This housing carries two wheel axles and their belt drive on one side of a rover. It rocks ±15°. Datum: pivot axis and the pivot flange's outer face.

- Pivot: 140 mm flange, 60 mm spigot 1.5 high; four M5 screws enter at radius 46, at 50°, 130°, 255° and 285° from level.
- Axles: 157 to each side, 56 below. Their 17 × 30 × 7 bearings lie from 5 inboard to 2 outboard.
- Belt pulleys: 86.6 mm across on the axles, 45.2 mm on the drive shaft, which comes out along the pivot axis. Two 9 mm belts need 22 mm of depth.
- Tensioners: M4 screws at ±81, 51 below.
- A 3 mm cover closes the outside, 25 outboard; it carries the outer bearings and must be located accurately.
- Drive cap, on the cover: four M3 screws at ±20.5, 35.5 above and below; their tips end 2 inboard of the cover's inner face.
- Body wall: 13 inboard.
- Rubber buffers: 16 mm across, at ±32, faces 50 above; the top edge should meet them just past 15°.
- Keep within 60 mm of each axle, outward and downward.
- Wheel load 800 N; rain and mud. Ten a year.

Bearing bores, threads and a sealing face must all agree, so I mill the case from solid 6061-T6 and anodise it. Ten a year don't pay for a casting pattern.

It is 25 mm deep with a 3 mm floor, which leaves the 22 mm the belts need. Around each axle the outside radius is 52 mm and the wall 7.5 mm, so the pulley has 1.2 mm of clearance. The wall also holds ten M3 cover screws. Two 3 mm dowels, 376 mm apart, locate the cover and keep the bearings in line.

The floor is too thin for the bearings and tensioner screws, so bosses stand 8 mm inboard, leaving 5 mm to the body. The bearing pockets are closed at the back, which keeps mud out. The tensioner holes are tapped right through, so their screws go in with thread locker to seal them.

The pivot's M5 threads go 11 mm deep. I leave solid metal above the pivot and in a tongue below it for them. The top is flat for 29 mm each side, then slopes down 23°, which brings it to the buffers just past 15°.

CAD program (CadQuery, mm):

```python
"""Rocker case."""

from math import acos, atan2, cos, degrees, dist, radians, sin
import cadquery as cq

PITCH = {2: 0.4, 2.5: 0.45, 3: 0.5, 4: 0.7, 5: 0.8, 6: 1, 8: 1.25, 10: 1.5}
CORE = {2: 1.6, 2.5: 2.05, 3: 2.5, 4: 3.3, 5: 4.2, 6: 5, 8: 6.8, 10: 8.5}
CLEAR = {2: 2.4, 2.5: 2.9, 3: 3.4, 4: 4.5, 5: 5.5, 6: 6.6}
SEAT = 0.01
GRIP = 0.02  # off a bore that grips an outer ring or a dowel; where a ring is to slide out for service, its bore has SEAT more
LEAD = 0.5  # lead-in chamfer
TYRE_R = 125
WHEELBASE = 314
FLOOR_Z = 106
PIVOT_H = 75
PIVOT_Z = FLOOR_Z + PIVOT_H
AXLE = (WHEELBASE / 2, TYRE_R - PIVOT_Z)  # from the pivot
PIVOT_PILOT = 60
CASE_X = 178
CASE_FLOOR = 3
COVER_X = 203
ROCKER_TOP, ROCKER_BOTTOM, CASE_WALL = (29, 45), (30, -67), 7.5
ROCKER_KNEE, ROCKER_END_R = (95, 17), 52  # behind the tyres
CASE_BAND, CASE_TONGUE = 27, (19, -37)  # solid metal for the pivot's screws
CASE_SCREW_R, CASE_SCREW_ANGLES = 46, (50, 130, 255, 285)
IDLER_AT = (78, -51)
IDLER_BOSS = 14
ECCENTRIC = 3
INNER_BEARING, INNER_BEARING_X, CASE_BOSS, CASE_BOSS_X = (17, 30, 7), 173, 42, 170  # 6903
CAP_SCREW = (20.5, 35.5)


def polar(r, angle, centre=(0, 0)):
    return (centre[0] + r * cos(radians(angle)), centre[1] + r * sin(radians(angle)))


def toward(a, b, length):
    return tuple(p + (q - p) * length / dist(a, b) for p, q in zip(a, b))


def tangent(point, centre, r, hand):
    """Where a line from the point touches the circle; hand 1 passes it on the left."""
    return polar(r, degrees(atan2(point[1] - centre[1], point[0] - centre[0]) - hand * acos(r / dist(point, centre))), centre)


def both(points):
    """The points and their mirror images across x = 0."""
    return [(s * x, y) for s in (1, -1) for x, y in points]


def turned(plane, points, section):
    """A turned piece at each point of the plane, from its half section through (radius, z)."""
    piece = cq.Workplane("XZ").polyline(section).close().revolve(360, (0, 0), (0, 1)).solids().val()
    return plane.pushPoints(points).eachpoint(lambda loc: piece.moved(loc), True)


def tapped(plane, points, size, depth):
    """A blind tapped hole at each point, with the tap drill's run-on and point."""
    core, end = CORE[size] / 2, depth + 2 * PITCH[size]
    return turned(plane, points, [(0, 0), (size / 2, 0), (size / 2, -depth), (core, -depth), (core, -end), (0, -end - 0.6 * core)])


def bore(plane, points, d, depth, lead=0):
    """A flat-bottomed bore at each point, with a lead-in."""
    mouth = [(d / 2 + lead, 0), (d / 2, -lead)] if lead else [(d / 2, 0)]
    return turned(plane, points, [(0, 0), *mouth, (d / 2, -depth), (0, -depth)])


def above(z):
    return cq.Workplane("XY", origin=(0, 0, z))


def below(z):
    """The underside at z, with x and y as seen from above but for the sign of y."""
    return cq.Workplane(cq.Plane((0, 0, z), (1, 0, 0), (0, 0, -1)))


def under(points):
    return [(x, -y) for x, y in points]


def rocker(z, height, inset=0):
    """The rocker's outline, extruded up from z."""
    (right_top, left_top), (right_knee, left_knee) = both([ROCKER_TOP]), both([ROCKER_KNEE])
    (right_bottom, left_bottom), (right_end, left_end) = both([ROCKER_BOTTOM]), both([polar(ROCKER_END_R, 0, AXLE)])
    (right_end_top, left_end_top), (right_end_bottom, left_end_bottom) = both([END_TOP]), both([END_BOTTOM])
    outline = (
        above(z)
        .moveTo(*right_top)
        .lineTo(*right_knee)
        .lineTo(*right_end_top)
        .threePointArc(right_end, right_end_bottom)
        .lineTo(*right_bottom)
        .lineTo(*left_bottom)
        .lineTo(*left_end_bottom)
        .threePointArc(left_end, left_end_top)
        .lineTo(*left_knee)
        .lineTo(*left_top)
        .close()
    )
    if inset:
        outline = outline.offset2D(-inset, "intersection")
    return (
        outline.extrude(height)
        .edges("|Z")
        .filter(lambda e: 20 < abs(e.Center().x) < 40 and e.Center().y < 0)
        .fillet(12 + inset)
    )


def on_rocker_edge(start, end, hand, length):
    """A point in the case's wall, that far along a slope; hand 1 is an upper one."""
    inward = degrees(atan2(end[1] - start[1], end[0] - start[0])) - 90 * hand
    return tuple(round(v, 1) for v in polar(COVER_SCREW_INSET, inward, toward(start, end, length)))


COVER_SCREW_INSET = 4
END_TOP, END_BOTTOM = tangent(ROCKER_KNEE, AXLE, ROCKER_END_R, 1), tangent(ROCKER_BOTTOM, AXLE, ROCKER_END_R, -1)
COVER_SCREWS = both([on_rocker_edge(ROCKER_TOP, ROCKER_KNEE, 1, 7), on_rocker_edge(ROCKER_KNEE, END_TOP, 1, 35), on_rocker_edge(ROCKER_BOTTOM, END_BOTTOM, -1, 8),
                     *(polar(ROCKER_END_R - COVER_SCREW_INSET, angle, AXLE) for angle in (10, -100))])
COVER_DOWELS = both([polar(ROCKER_END_R - COVER_SCREW_INSET, -50, AXLE)])
CASE_SCREWS = [polar(CASE_SCREW_R, angle) for angle in CASE_SCREW_ANGLES]
IDLER_SCREWS = both([(IDLER_AT[0] + ECCENTRIC, IDLER_AT[1])])

depth, boss = COVER_X - CASE_X, CASE_X - CASE_BOSS_X

band = cq.Workplane("XY").box(WHEELBASE, ROCKER_TOP[1], depth, centered=(True, False, False))
tongue = cq.Workplane("XY").box(2 * CASE_TONGUE[0], ROCKER_TOP[1], depth, centered=(True, False, False))
pocket = (
    rocker(CASE_FLOOR, depth, CASE_WALL)
    .cut(band.translate((0, CASE_BAND, CASE_FLOOR)))
    .cut(tongue.translate((0, CASE_TONGUE[1] - ROCKER_TOP[1], CASE_FLOOR)))
    .edges("|Z")
    .filter(lambda e: abs(e.Center().x) < AXLE[0] / 2 and not CASE_TONGUE[0] + 1 < abs(e.Center().x) < 40)
    .fillet(7.5)
)

case = (
    rocker(0, depth)
    .union(above(0).pushPoints(both([AXLE])).circle(CASE_BOSS / 2).extrude(-boss))
    .union(above(0).pushPoints(IDLER_SCREWS).circle(IDLER_BOSS / 2).extrude(-boss))
    .cut(pocket)
    .cut(bore(above(CASE_FLOOR), both([AXLE]), INNER_BEARING[1] + SEAT, CASE_X + CASE_FLOOR - INNER_BEARING_X, LEAD))
    .cut(bore(above(CASE_FLOOR), both([AXLE]), INNER_BEARING[1] - 4, CASE_X + CASE_FLOOR - INNER_BEARING_X + 1))
    .cut(bore(above(CASE_FLOOR), IDLER_SCREWS, 4, CASE_FLOOR + boss))
    .cut(bore(above(depth), [(0, 0)], PIVOT_PILOT, depth))
    .cut(tapped(above(depth), COVER_SCREWS, 3, 7))
    .cut(bore(above(depth), COVER_DOWELS, 3 - GRIP, 7))
    .cut(bore(above(depth), both([CAP_SCREW]), CLEAR[3], 3))  # room for the tips of the cap's screws
    .cut(tapped(below(0), under(CASE_SCREWS), 5, 11))
)

result = case
```
